200,000 of these are needed a year, two for each toy robot. The link runs inside the leg from pelvis to foot and keeps the torso parallel to the foot. Any play in it tilts the robot. Datum: upper pin's axis; x back, y up.

- Both pins are steel, 2 mm thick. The lower one is at (-5.0, -95.5), so they are 95.63 mm apart.
- Along the upper pin there is 6.5 mm between the neighbouring faces.
- The link swings 12° each way, and so shifts 1.8 mm up and down in the leg.
- From y -33 to -44.5 it passes through the knee, in an opening from x -10.8 to -0.8.
- A screw boss, 4.5 mm across, stands in its way at (-5.7, -70.5).
- When the toe is pushed up or the leg is pulled straight, the knee gives by up to 8°, and the shin swings forward with that boss.
- Another boss, as thick, stands in front of the link at (-8.5, -24). It belongs to the thigh, and doesn't move with the shin.
- A spring keeps the link in tension. With the torso's weight on a 5° slope, the pull is about 9 N.

A straight bar would be simplest, but its middle line would run through the screw boss and leave only about 1 mm beside the knee's rear edge. The link therefore bends forward through the knee, then back round the boss, which it clears by about 1.5 mm while the knee is on its stop. When the knee gives its full 8°, the link comes forward further than the boss does, and only 0.2 mm is left. With the leg swung fully back, the same give leaves only 0.2 mm at the thigh's boss too. If moulding tolerances take that up, the bar brushes a boss at the end of the give, and bends aside under a few newtons.

The bends cost little strength. Behind the boss the bar stands 6 mm off the line of pull, and 9 N × 6 mm on a section 8 mm wide and 4 mm thick gives 1.3 MPa.

Acetal slides well on steel pins, and moulding gives the bends for nothing. The bar is drafted both ways from its middle plane.

The eyes are 5 mm across and 6 mm long, longer than the bar is thick, so that the link doesn't lean on its pins. Their 2.12 mm bores leave 0.12 mm of play. In tension each pin lies 0.06 mm off its bore's centre, so I set the bores 95.51 mm apart and the pins come out at 95.63.

CAD program (build123d, mm):

```python
"""Leg link. The origin is on the hip's axis; the upper pin is at (-8.8, 0)."""

import math
from functools import cache
from build123d import *

DRAFT = 0.7
CLOSE_PLAY = 0.12  # on the diameter, of the greased pivots of the legs
HIP = (5.5, 129)
ANKLE = (0.5, 33.5)
CRANK = 8.8
LINK_THICK = 4
LINK_EYE = (5, 6)
PIN_D = 2
LINK = [(-CRANK, 0, 2), (-9.2, -12, 3), (-9.2, -23.5, 2.7), (-12.9, -34, 2.2), (-12.8, -42, 2.4), (-6.4, -68, 4), (-8.6, -82, 3.4),
        (ANKLE[0] - HIP[0] - CRANK, ANKLE[1] - HIP[1], 2)]  # its middle line and half width
CUT = Mode.SUBTRACT
SLOPE = math.tan(math.radians(DRAFT))


def contour(outline, z, inset=0.0):
    """The edges of an anticlockwise outline of corners (x, y) or (x, y, radius), set in by inset."""
    corners, edges = [], []
    for k, (x, y, *radius) in enumerate(outline):
        a = (Vector(x, y) - Vector(*outline[k - 1][:2])).normalized()
        b = (Vector(*outline[(k + 1) % len(outline)][:2]) - Vector(x, y)).normalized()
        turn = math.atan2(a.cross(b).Z, a.dot(b))
        tip = Vector(x, y, z) + Vector(-a.Y - b.Y, a.X + b.X) * inset / (1 + a.dot(b))
        r = max(radius[0] - inset * math.copysign(1, turn), 0.3) if radius else 0
        run = r * math.tan(abs(turn) / 2)
        corners.append((tip - a * run, tip + (b - a).normalized() * r * (1 / math.cos(turn / 2) - 1), tip + b * run, r))
    for (start, middle, end, r), following in zip(corners, corners[1:] + corners[:1]):
        if r:
            edges.append(Edge.make_three_point_arc(start, middle, end))
        edges.append(Edge.make_line(end, following[0]))
    return edges


def tiers(outline, *levels):
    """A solid through the outline at each (z, inset)."""
    rings = [contour(outline, z, inset) for z, inset in levels]
    faces = [Face(Wire(rings[0])), Face(Wire(rings[-1]))]
    for low, high in zip(rings, rings[1:]):
        for a, b in zip(low, high):
            flat = a.geom_type == GeomType.LINE
            faces.append(Face(Wire.make_polygon([a @ 0, a @ 1, b @ 1, b @ 0])) if flat else Face.make_surface_from_curves(a, b))
    return Solid(Shell(faces)).fix()


def slab(outline, z0, z1, inset=0.0, slope=SLOPE):
    """The outline at z0, narrowing by the draft toward z1."""
    return tiers(outline, (z0, inset), (z1, inset + abs(z1 - z0) * slope))


@cache
def make_leg_link():
    """With the leg it forms a parallelogram that keeps the torso parallel to the foot. The ankle's spring keeps it taut, so its eyes are set in by their play."""
    edge = lambda s: [(x + s * half, y) + (12,) * (0 < k < len(LINK) - 1) for k, (x, y, half) in enumerate(LINK)]
    with BuildPart() as link:
        add([slab(edge(-1) + edge(1)[::-1], 0, z) for z in (LINK_THICK / 2, -LINK_THICK / 2)])
        with Locations(*[(x, y + s * CLOSE_PLAY / 2) for (x, y, _), s in ((LINK[0], -1), (LINK[-1], 1))]):
            Cylinder(LINK_EYE[0] / 2, LINK_EYE[1])
            Cylinder((PIN_D + CLOSE_PLAY) / 2, LINK_EYE[1], mode=CUT)
        chamfer(link.edges().filter_by(GeomType.CIRCLE).filter_by(lambda e: e.radius < PIN_D), 0.3)
    return link.part


result = make_leg_link()
```
